- The front half of the outer wall round a delivery robot's base. It hides the chassis and gives the sensors and lights a clear view.
- Datum: floor level under the middle of the base; front is −y.
- Side posts: steel faces at y −88, leaning 2 degrees and turned 1 degree toward the front, from x ±198.8 at z 35 to ±204.6 at z 202. M4 threads at z 75 and 175.
- Top: a lid edge at z 218 to 226, reaching x ±203.5 and y −238.5, corner radius 69.5.
- Bottom: rubber edge and skirt, tops at z 44.5. Rear: a matching half, meeting at y 0.
- Sonar: 50 mm across at z 165, face at y −241.5; it must not take knocks.
- Camera: two 13 mm eyes at x ±14, z 204.
- Lights: two 1.7 mm lenses about 17 mm high at z 175, from x ±88 round the corners to y −196.
- Trolleys press on it with 200 N. 3,000 a year.

A painted ABS moulding, 3 mm thick, can wrap the whole U in one piece. It leaves the mould toward the front, so the sides close in by 1 degree from the rear seam. Only the four screw holes need slides.

The walls lean in by 2 degrees toward the floor and lie flat on the side posts, which take a trolley's push from the side. Each screw hole has a counterbore 1 mm deep, so a low head lies flush and 2 mm of plastic stays under it. Level ribs at z 60 and 104 stiffen the lower wall, and the top edge rolls inward to meet the lid with a 0.5 mm gap.

Each lens sits in a rebate 1.75 mm deep with a ledge 2.5 mm wide to bond to. A shallow facet, 0.7 mm deep, lies between the lights. It leaves a 60 mm ring standing round the sonar's 51 mm hole, and this ring meets a knock before the sonar does.

The ring stands only 1.4 mm ahead of the sonar's face at z 165, and the wall alone would not keep it there. Even if the rib at z 104 and the lid held it rigidly, 118 mm apart, the 2.3 mm of ABS that the facet leaves (E 2300 MPa, plate stiffness 2660 N·mm) would bend by 0.0072 × 200 × 118² / 2660 = 7.5 mm under a trolley's 200 N, or about half that as it stretches taut, which is still more than 1.4 mm. So a round collar stands behind the ring, 52 mm inside and 1.5 mm thick at its end, which lies at y −224.2. That is 0.2 mm short of the steel bracket that carries the sonar. The bracket then takes the push, and the ring stays ahead of the sonar, which moves with the bracket: by 1.2 mm at z 165, but by only 0.3 mm at the sonar's lower edge, z 140, because the wall leans in.

The part in CadQuery (millimetres):

```python
"""Base front shell."""

import math
import cadquery as cq

SIDES = (-1, 1)


def tan(degrees):
    return math.tan(math.radians(degrees))


SKIN = 3
RIB = 1.3
LOW_HEAD_SINK = 1
BASE_W, BASE_L, BASE_R = 420, 490, 76
BASE_BOTTOM, BASE_TOP, BASE_EDGE_R, BASE_LIP = 45, 226, 10, 6
SHELL_HOLE = 5
BASE_TAPER = 2  # degrees, toward the floor
BASE_DRAFT = 1  # degrees, from the side seams toward both ends
SEAM = 0.5
LIGHT_Z, LIGHT_H, LIGHT_X, LIGHT_END_Y, LENS_T = 175, 17, 88, -196, 1.7
FACET_Z, FACET_HALF_W, FACET_SLANT, FACET_DEPTH = (112, 214), 40, 33, 0.7
SONAR_Z = 165
SONAR_D = 50
SONAR_RIM_D = 60
COLLAR_D, COLLAR_T, COLLAR_END_Y = 52, 1.5, -224.2  # inside and thickness at its end, 0.2 short of the sonar's bracket
EYE_X, EYE_Z, EYE_D = 14, 204, 13
HEIGHT = 1000
SIDE_POST_Y = 88
SHELL_SCREW_ZS = (75, 175)


def base_inset(z):
    """How far the base's wall has leant in at a height."""
    return (BASE_TOP - z) * tan(BASE_TAPER)


def drill(x, z, d, reach=12):
    """A cylinder through the front wall."""
    return cq.Workplane("XZ", origin=(x, -BASE_L / 2, z)).circle(d / 2).extrude(reach, both=True)


def base_plan(z, inset=0):
    """The base seen from above: widest at the side seams."""
    w, l = BASE_W / 2 - inset / math.cos(math.radians(BASE_DRAFT)), BASE_L / 2 - inset
    x, r = w - l * tan(BASE_DRAFT), BASE_R - inset
    points = [(w, 0), (x, l), (-x, l), (-w, 0), (-x, -l), (x, -l)]
    outline = cq.Wire.makePolygon([cq.Vector(u, v, z) for u, v in points], close=True)
    return outline.fillet2D(r, outline.Vertices())


def base_body(inset=0, bottom=BASE_BOTTOM):
    top = BASE_TOP - inset
    plans = [base_plan(z, inset + base_inset(z)) for z in (bottom, top)]
    body = cq.Workplane(obj=cq.Solid.makeLoft(plans, True))
    if inset < BASE_EDGE_R:
        body = body.faces(">Z").edges().fillet(BASE_EDGE_R - inset)
    return body


def rib(z, y=-205, depth=45):
    """A level rib that grows out to the front wall."""
    end = RIB / 2 + depth * tan(0.5)
    return (
        cq.Workplane("YZ")
        .polyline([(y, z - RIB / 2), (y, z + RIB / 2), (y - depth, z + end), (y - depth, z - end)])
        .close()
        .extrude(BASE_W / 2, both=True)
    )


def light_opening(side, grow=0):
    """The light strip's room: it slants at its inner end and wraps round the corner."""
    def outline(y, half):
        x = LIGHT_X - (half - LIGHT_H / 2) * 1.2
        slant = half * tan(FACET_SLANT)
        points = [
            (x - slant, LIGHT_Z - half),
            (BASE_W / 2, LIGHT_Z - half),
            (BASE_W / 2, LIGHT_Z + half),
            (x + slant, LIGHT_Z + half),
        ]
        return cq.Wire.makePolygon([cq.Vector(side * u, y, v) for u, v in points], close=True)

    depth = 55
    half = LIGHT_H / 2 + grow - 0.5
    outlines = [outline(LIGHT_END_Y + grow, half), outline(LIGHT_END_Y - depth, half + depth * tan(0.8))]
    return cq.Workplane(obj=cq.Solid.makeLoft(outlines, True))


def shell_holes(side):
    """Counterbored, so that the screws' heads lie flush"""
    places = cq.Workplane("YZ", origin=(side * BASE_W / 2, 0, 0)).pushPoints([(-SIDE_POST_Y, z) for z in SHELL_SCREW_ZS])
    heads = places.circle((SHELL_HOLE + 4) / 2).extrude(15, both=True).cut(base_body(LOW_HEAD_SINK))
    shanks = (
        cq.Workplane("YZ", origin=(side * BASE_W / 2, 0, 0))
        .pushPoints([(-SIDE_POST_Y, z) for z in SHELL_SCREW_ZS])
        .circle(SHELL_HOLE / 2)
        .extrude(15, both=True)
    )
    return heads.union(shanks)


def base_half():
    """The U-shaped front half of the base's wall, ribbed inside, with the holes for the side posts."""
    lip = cq.Solid.extrudeLinear(base_plan(BASE_TOP - BASE_EDGE_R, BASE_LIP), [], cq.Vector(0, 0, 2 * BASE_EDGE_R))
    rear = cq.Workplane(origin=(0, -SEAM / 2, 0)).box(2 * BASE_W, BASE_L, HEIGHT, centered=(True, False, False))
    half = base_body().cut(base_body(SKIN, BASE_BOTTOM - 1)).cut(cq.Workplane(obj=lip)).cut(rear)
    for z in (60, 104):
        half = half.union(rib(z).intersect(base_body(SKIN / 2)).cut(base_body(BASE_EDGE_R)))
    for s in SIDES:
        half = half.cut(shell_holes(s))
    return half


low, high = FACET_Z
top_w = FACET_HALF_W + (high - low) * tan(FACET_SLANT)
facet = (
    cq.Workplane("XZ", origin=(0, -(BASE_L / 2 - 15), 0))
    .polyline([(-FACET_HALF_W, low), (FACET_HALF_W, low), (top_w, high), (-top_w, high)])
    .close()
    .extrude(20)
    .edges("|Y").edges("<Z").fillet(8)
    .edges("|Y").edges(">Z").fillet(2)
    .cut(base_body(FACET_DEPTH))
    .cut(drill(0, SONAR_Z, SONAR_RIM_D))
)

# carries a push on the ring to the sonar's bracket
reach = 20  # into the wall
collar = (
    cq.Workplane("XY", origin=(0, COLLAR_END_Y, SONAR_Z))
    .polyline([
        (COLLAR_D / 2, 0),
        (COLLAR_D / 2 + COLLAR_T, 0),
        (COLLAR_D / 2 + COLLAR_T + reach * tan(0.5), -reach),
        (COLLAR_D / 2 - reach * tan(0.5), -reach),
    ])
    .close()
    .revolve(360, (0, 0, 0), (0, 1, 0))
    .intersect(base_body(SKIN / 2))
)

shell = base_half().union(collar).cut(facet)
for s in SIDES:
    rebate = light_opening(s).cut(base_body(LENS_T + 0.05))
    shell = shell.cut(light_opening(s, -2.5)).cut(rebate)
shell = shell.cut(drill(0, SONAR_Z, SONAR_D + 1))
for s in SIDES:
    shell = shell.cut(drill(s * EYE_X, EYE_Z, EYE_D + 1))

result = shell
```
